Liquid must not run into the top of a camera cart's cabinet. Please design its lid.

The cabinet is 353.5 mm wide and 358 mm deep. Front and rear are bowed to radius 235, the corners are R50, and its upper edge is 800 mm above the floor. A 60 × 40 mm pole with 4 mm corner radii rises through the middle to 1,330 mm. On the pole is a level round collar, Ø92, with its top at 875 mm. The lid comes down over the pole, rests on the collar and must lift clear of the cabinet for service without tools. A camera boom is then fitted on top of the pole, and a cable grommet, Ø16, stands 2 mm out of its side at 1,265 mm. Both stay on during service, so the lid can only slide up as far as the grommet.

It gets spilt saline, disinfectant and the odd leaning hand. A push handle behind it leaves free space to 287 mm from the pole's axis. 60 a year.

This is a shallow shell with a rounded plan, at 60 a year: ABS sheet formed over one tool, then routed at the rim and at the pole. The wall is 3 mm.

The underside of its flat middle rests on the collar at 875 mm. From there the top falls gently, 9 mm over about 73, so liquid runs outward, and then more steeply to the skirt.

The skirt reaches down to 784 mm, 16 mm below the cabinet's edge, and so drips outside. It widens by 3 mm over its last 50 mm of height, which frees it from the tool. Inside, it clears the cabinet by 1 mm at the cabinet's edge and 2 mm at the rim, enough to drop on without fitting.

The opening for the pole is 60.6 × 40.6 mm, 0.3 mm clear on each side. It slides but stays centred, and for service the lid goes up the pole by some 375 mm. Left open, that gap would let in liquid running down the pole, and also a spill that stands on the level middle, as the opening has no raised edge. A ring of 1 mm EPDM rubber therefore lies on top round the opening, 90 × 70 mm outside and 58 × 38 mm inside. Its inner corners have 3 mm radii, as square ones would stand 0.2 mm clear of the pole's rounded corners and leak. Only the outer 8 mm of its 16 mm width are bonded. The inner 8 mm stay free and are 1 mm too tight for the pole on each side, so they turn up against it and seal, yet let the lid slide by hand. The ring is a piece of its own, cut from sheet and bonded on after routing, so the program draws the lid without it. The level middle, about 100 mm across, has room for it. Blends of 9 to 15 mm keep the sheet from thinning at the turns.

The part in build123d (millimetres):

```python
"""Top cover."""

from types import SimpleNamespace as Sizes
from build123d import *

X = Vector(1, 0, 0)
Z = Vector(0, 0, 1)
CABINET = Sizes(apex=179, front_r=235, front_angle=42, flat=4, corner_r=50, foot=200, top=800, seam=42, wall=3)
POLE = Sizes(w=60, d=40, wall=3, top=1330, boss=50, boss_h=36, screws=(1300, 1318), cable=(680, 1265))
COVER = Sizes(low=784, skirt=834, shoulder=869, top=878, wall=3)


def oblong(w, h, r=0, x=0, y=0):
    with BuildSketch() as sketch:
        with Locations((x, y)):
            if 2 * r == min(w, h):
                SlotOverall(max(w, h), min(w, h), rotation=90 * (h > w))
            elif r:
                RectangleRounded(w, h, r)
            else:
                Rectangle(w, h)
    return sketch.sketch


def pad(sketch, low, high, plane=Plane.XY, mode=Mode.ADD, taper=0):
    extrude(plane.offset(low) * sketch, high - low, dir=plane.z_dir, taper=taper, mode=mode)


def pocket(sketch, low, high, plane=Plane.XY):
    pad(sketch, low, high, plane, Mode.SUBTRACT)


def course(start, heading, legs, inset=0):
    """Edges of a path that turns left: a number is a straight, (radius, angle) a bend. inset shifts it to the left."""
    way = X.rotate(Axis.Z, heading)
    here, edges = Vector(*start) + Z.cross(way) * inset, []
    for leg in legs:
        if isinstance(leg, tuple):
            centre = here + Z.cross(way) * (leg[0] - inset)
            edges.append(Edge.make_three_point_arc(*(centre + (here - centre).rotate(Axis.Z, leg[1] * k / 2) for k in range(3))))
            way = way.rotate(Axis.Z, leg[1])
        else:
            edges.append(Edge.make_line(here, here + way * leg))
        here = edges[-1] @ 1
    return edges


def closed_spline(points, pieces=8):
    n = len(points)
    curve = Edge.make_spline(list(points), periodic=True, parameters=list(range(n + 1))).geom_adaptor()
    spans = [range(k * n // pieces, (k + 1) * n // pieces + 1) for k in range(pieces)]
    return [Edge.make_spline([points[i % n] for i in s], [Vector(curve.DN(i, 1)) for i in (s[0], s[-1])], parameters=list(s), scale=False) for s in spans]


def draped(profiles, blends, inset):
    """A solid under a formed skin. Each profile runs from the flat middle to the rim, one for each station round the piece; blends round its corners."""
    rows = []
    for k, profile in enumerate(profiles):
        before, after, row = profiles[k - 1], profiles[(k + 1) % len(profiles)], []
        for i, blend in enumerate(blends, 1):
            corner, along = profile[i], after[i] - before[i]
            come, go = (corner - profile[i - 1]).normalized(), (profile[i + 1] - corner).normalized()
            for s in (0, 0.25, 0.5, 0.75, 1):
                normal = (come * (1 - s) + go * s).cross(along).normalized()
                row.append(corner - come * blend * (1 - s) ** 2 + go * blend * s * s - normal * inset)
        rows.append(row + [profile[-1] - (after[-1] - before[-1]).cross(Z).normalized() * inset])
    rings = [closed_spline(points) for points in zip(*rows)]
    faces = [Face(Wire(rings[0])), Face(Wire(rings[-1]))]
    for i in range(0, len(rings) - 1, 5):
        faces += [*Shell.make_loft([Wire(edges) for edges in rings[i:i + 5]]).faces(), *map(Face.make_surface_from_curves, rings[i + 4], rings[i + 5])]
    return Solid(Shell(faces))


CORNER = [CABINET.flat, (CABINET.corner_r, 90 - CABINET.front_angle)]
CABINET_SIDE = course((0, -CABINET.apex), 0, [(CABINET.front_r, CABINET.front_angle), *CORNER])[-1] @ 1
CABINET_FACE = [*CORNER[::-1], (CABINET.front_r, 2 * CABINET.front_angle), *CORNER]


def cabinet_plan(inset=0):
    return Face(Wire(course((-CABINET_SIDE.X, CABINET_SIDE.Y), -90, [*CABINET_FACE, -2 * CABINET_SIDE.Y] * 2, inset)))


def cover_body(inset=0, low=COVER.low):
    plan, profiles = cabinet_plan(-COVER.wall - 2).outer_wire(), []
    for k in range(56):
        edge = plan @ (k / 56)
        steps = [(0.1, COVER.top), (0.36, COVER.top), (0.76, COVER.shoulder), (0.984, COVER.skirt), (1 + 0.0003 * (COVER.low - low), low)]
        profiles.append([edge * s + Z * z for s, z in steps])
    return draped(profiles, (15, 12, 9), inset)


with BuildPart() as cover:
    add(cover_body())
    add(cover_body(COVER.wall, COVER.low - 2), mode=Mode.SUBTRACT)
    pocket(oblong(POLE.w + 0.6, POLE.d + 0.6, POLE.wall + 1), COVER.shoulder, COVER.top + 1)  # an EPDM ring, bonded on top, seals it to the pole

result = cover.part
```
